- Purpose: give the knee bushes of a wheelchair legrest a solid seat in the top of its hollow leg tube.
- Leg tube: aluminium, 32 mm outside, 25.8 mm bore, with flats 34 mm apart where the bushes enter.
- The knee axis crosses the tube 11 mm below its top end, which is the datum.
- Two flanged bushes, 14 mm outside, enter from opposite sides, and each reaches 11 mm in from its flat.
- Bush load: 3.9 kN shared, plus 80 N·m that tips the leg sideways.
- The end of the leg turns in a fork whose floor is 22 mm from the knee axis.
- The tube's end must be closed against water. 3,000 a year.

The tube alone offers each bush only 4.1 mm of metal. The worst one would carry 1.95 kN + 80/0.030 = 4.6 kN on 4.1 × 14 mm, or 80 MPa. With a solid plug behind the wall the seat is 11 mm long; the load is 1.95 kN + 80/0.023 = 5.4 kN, and the pressure falls to 35 MPa.

So the insert is a plug turned from 6061 bar, 25.5 mm in diameter for the 25.8 mm bore. It reaches 26 mm down, past the 14 mm cross hole, with a small chamfer to start it. A 2 mm head, 31 mm across, stops it at the right depth, closes the tube and leaves an edge to weld round. The head's corner sweeps 20.2 mm about the knee, inside the fork's 22 mm.

The cross hole is reamed through tube and insert together, after welding and heat treatment, so that the two bushes share one axis.

The part in FreeCAD (millimetres):

```python
"""Knee insert."""

import FreeCAD as App
import Part
from FreeCAD import Vector

knee_d = 12
knee_bush = dict(inside=knee_d, outside=14, length=12, flange_d=20, flange_t=1)  # ISO 3547 flanged bush
leg_d = 32
leg_l = 379
leg_knee = 368
leg_bore = 25.8  # of the leg tube, which the insert plugs
insert_d, insert_head = leg_bore - 0.3, leg_d - 1
bung_l = 26
bung_head = 2


def cross_hole(part, d, x=0, z=0):
    """Cuts a hole right through, along y."""
    return part.cut(Part.makeCylinder(d / 2, 100, Vector(x, -50, z), Vector(0, 1, 0)))


def turned(outline):
    """A body of revolution about z through (radius, z)."""
    points = [Vector(r, 0, z) for r, z in outline]
    face = Part.Face(Part.makePolygon(points + points[:1]))
    return face.revolve(Vector(0, 0, 0), Vector(0, 0, 1), 360)


def bung_outline(d, head_d):
    return [(0, -bung_l), (d / 2 - 0.5, -bung_l), (d / 2, 0.5 - bung_l), (d / 2, 0), (head_d / 2, 0), (head_d / 2, bung_head), (0, bung_head)]


knee_insert = turned(bung_outline(insert_d, insert_head))
knee_insert = cross_hole(knee_insert, knee_bush["outside"], z=leg_knee - leg_l)

result = knee_insert
Part.show(result)
```
